The belt of our conveyor is tensioned by two screws, each pushing a tail bearing housing outward with 900 N. We need the part that passes the screw's push to the housing, and its pull when the belt is slackened.

- The housing has a pocket 16 mm long, 37 mm high and 28 mm wide, open at both sides. The screw enters through a 22 mm hole in the bed-side wall.
- A 3.42 mm plate with a 12.7 mm hole lies against the pocket's tail-side wall. The part must clamp it there.
- The screw ends in a pilot 11.9 mm across and 15 mm long, its tip 0.42 mm from the tail-side wall. A 4 mm hole crosses the pilot 9 mm from the tip.
- The part turns with the screw, by hand, indoors.
- We need 600 a year.

The part has to push one way, pull the other and still turn in the pocket. A plain ring does all three: 25.4 mm across, 12 mm bore, 12 mm long, turned from free-cutting steel 11SMnPb30 and zinc plated.

- **Length:** the plate leaves 16 − 3.42 = 12.58 mm, so the ring has 0.58 mm of end play.
- **Diameter:** it is larger than the 22 mm hole, so it can draw the housing back. It can't come in with the screw for the same reason, and is put in from the pocket's open side.
- **Pressure:** on the plate it bears with 900 N / 335 mm² = 2.7 MPa.
- **Cross hole:** 4 mm, through the middle of the length. That is 3.42 + 6 = 9.42 mm from the tail-side wall, in line with the pilot's hole, so one pin locks ring and screw together.

The edges have 0.5 mm chamfers.

CAD program (OpenSCAD, mm):

```openscad
// Take up collar.

$fn = 96;

EDGE = 0.5;
COLLAR_BORE = 12;
COLLAR_D = 25.4;
COLLAR_LENGTH = 12;
PIN_D = 4;
eps = 0.01;

module bush(d, bore, length) {
    rotate_extrude()
        polygon([
            [bore / 2 + EDGE, 0],
            [d / 2 - EDGE, 0],
            [d / 2, EDGE],
            [d / 2, length - EDGE],
            [d / 2 - EDGE, length],
            [bore / 2 + EDGE, length],
            [bore / 2, length - EDGE],
            [bore / 2, EDGE]
        ]);
}

difference() {
    bush(COLLAR_D, COLLAR_BORE, COLLAR_LENGTH);
    translate([0, 0, COLLAR_LENGTH / 2])
        rotate([0, 90, 0])
            cylinder(d = PIN_D, h = COLLAR_D + 2 * eps, center = true);
}
```
